A blood tube 12.6 mm in diameter and 100 long has to stand upright in a larger rack pocket, with its bar code turned to a reader. The pocket is a rounded square of 17.6 at its floor, opening upward by 0.55° a side, with a 1.25 radius round the floor. At its front a rib 7.2 wide and 2.8 high stands 2.1 into the pocket. Pockets are 20 apart and 45 deep. The tube itself rests on the pocket's floor. The reader looks from behind, from 15 above that floor upward, and a sensor views the tube's bare wall from 76.5 up. 8,000 are needed a year.

Eight thousand small identical parts with openings on two sides clearly call for moulding, in ABS.

The sleeve is an open ring 75.5 mm high, so it supports the tube over most of its length and ends 1 mm below the sensor's view. At the foot it is 17.2 mm outside and 12.9 inside, which leaves the tube 0.3 mm of play. Both faces widen upward by 0.55°, so the wall stays 2.15 mm thick, the core draws out, and the outside follows the pocket. The tube has more play at the top, which also makes it easy to drop in.

A slot in front, about 7.8 mm wide at the foot and 26 high, fits over the pocket's rib, so the sleeve can't turn. Opposite, a slit for the bar code starts at 15 mm and widens from 7 to just over 10 at the top. The outer edge of the foot is rounded by 1.25 mm to sit in the pocket's corner.

CAD program (CadQuery, mm):

```python
"""Tube sleeve."""

import math
import cadquery as cq

SHUT_DRAFT = 3
RACK_DRAFT = 0.55
RACK_FILLET = 1.25
SLEEVE_D, SLEEVE_BORE, SLEEVE_H, SLEEVE_SLOT, SLEEVE_NOTCH = 17.2, 12.9, 75.5, (7, 26), 3  # diameters at the foot
SLEEVE_SLIT = (7, 10.2, 15)  # at the back, for the tube's bar code: width at its sill and at the top, the sill


def tan(degrees):
    return math.tan(math.radians(degrees))


def front_plane(y):
    """Workplane with x across and z up; extrusions run rearward with a negative amount."""
    return cq.Workplane("XZ", origin=(0, y, 0))


def mirrored(*half):
    """The corners of an outline that is symmetric about u = 0, from those of its right half."""
    return [*half, *[(-u, v) for u, v in half[::-1]]]


def sleeve_notches():
    corners = mirrored(
        (SLEEVE_NOTCH / 2, SLEEVE_H - SLEEVE_NOTCH),
        (SLEEVE_NOTCH / 2 + (SLEEVE_NOTCH + 1) * tan(SHUT_DRAFT), SLEEVE_H + 1),
    )
    return cq.Workplane("YZ").polyline(corners).close().extrude(SLEEVE_D, both=True)


def sleeve_openings(reach=SLEEVE_D):
    """The slot in front and the slit at the back."""
    (wide, tall), (low, high, sill) = SLEEVE_SLOT, SLEEVE_SLIT
    slot = (
        front_plane(-1)
        .polyline(mirrored((wide / 2 + 0.4, -1), (wide / 2, tall)))
        .close()
        .extrude(reach - 1)
        .edges("|Y")
        .edges(">Z")
        .fillet(1)
    )
    slit = (
        front_plane(1)
        .polyline(mirrored((low / 2, sill), (high / 2, SLEEVE_H + 1)))
        .close()
        .extrude(-(reach - 1))
        .edges("|Y")
        .edges("<Z")
        .fillet(1)
    )
    return slot.union(slit)


spread = SLEEVE_H * tan(RACK_DRAFT)
sleeve = (
    cq.Workplane("XZ")
    .polyline([
        (SLEEVE_BORE / 2, 0),
        (SLEEVE_D / 2, 0),
        (SLEEVE_D / 2 + spread, SLEEVE_H),
        (SLEEVE_BORE / 2 + spread, SLEEVE_H),
    ])
    .close()
    .revolve(360, (0, 0, 0), (0, 1, 0))
    .faces("<Z")
    .edges(cq.selectors.RadiusNthSelector(-1))
    .fillet(RACK_FILLET)
    .cut(sleeve_notches())
    .cut(sleeve_openings())
)

result = sleeve
```
